A sheet-aluminium fan wheel has to be mounted on a motor shaft, so that it runs true and can be taken off again.
- Wheel: 2 mm thick at its centre, with a 14.1 mm hole and three 3.1 mm holes, evenly spaced at 14.5 mm radius.
- Shaft: 7.98 mm in diameter, with a flat 3.5 mm from its axis that runs 22 mm back from the tip. The tip stands 2 mm proud of the wheel's front face.
- The wheel sweeps 198 mm inside a 206 mm opening and must not touch it.
- 2600 rpm all day; torque up to 0.17 N m.
- The motor is behind the wheel. A tool can reach the shaft from the side.
- Dusty air, 5 to 40 °C.
- Two fans in each machine, 2400 hubs a year.

Running true matters most, with 4 mm between blade tips and opening. The hub is turned from 6061-T6, and its bore, flange face and pilot are cut in one chucking, so they share one axis.

The 14 mm pilot centres the wheel with 0.1 mm of play. It is 2 mm long, as thick as the sheet, and does not stand out. The bore is 8 mm, 0.02 mm over the shaft.

Three rivets hold the wheel to a flange 40 mm wide and 3 mm thick. At 14.5 mm radius their heads clear both the hub's body and the flange's rim by about 3 mm. Each carries 0.17 / 0.0145 / 3 = 4 N.

The body is 18 mm in diameter and 18 mm long. An M4 set screw, 11 mm behind the flange's front face, bears on the shaft's flat, and undoing it frees the wheel. The wall there is 5 mm thick, which gives the screw seven turns of thread.

The part in CadQuery (millimetres):

```python
"""Fan hub. The pilot centres the impeller, which is riveted to the flange; the set screw goes in with threadlocker, and bears on the shaft's flat."""

import cadquery as cq

EDGE_BREAK = 0.5
BLADE_T = 2
HUB_D, HUB_LENGTH, HUB_FLANGE, HUB_PILOT, HUB_RIVET_R = 18, 18, (40, 3), 14, 14.5
SET_SCREW_D = 4
SET_SCREW_Z = 11
HUB_RIVET_HOLE = 3.1
SHAFT_D = 8

flange_d, flange_t = HUB_FLANGE

hub = cq.Workplane("XY").circle(HUB_D / 2).extrude(HUB_LENGTH)
flange = cq.Workplane("XY").circle(flange_d / 2).extrude(flange_t)
pilot = cq.Workplane("XY").circle(HUB_PILOT / 2).extrude(-BLADE_T)
bore = (
    cq.Workplane("XY", origin=(0, 0, -BLADE_T))
    .circle(SHAFT_D / 2)
    .extrude(BLADE_T + HUB_LENGTH)
)
rivet_holes = (
    cq.Workplane("XY")
    .polarArray(HUB_RIVET_R, 60, 360, 3)
    .circle(HUB_RIVET_HOLE / 2)
    .extrude(flange_t)
)
set_screw_hole = (
    cq.Workplane("YZ", origin=(0, 0, SET_SCREW_Z))
    .circle(SET_SCREW_D / 2)
    .extrude(HUB_D)
)

result = (
    hub.union(flange)
    .union(pilot)
    .cut(bore)
    .faces(">Z")
    .edges()
    .chamfer(EDGE_BREAK)
    .cut(rivet_holes)
    .cut(set_screw_hole)
)
```
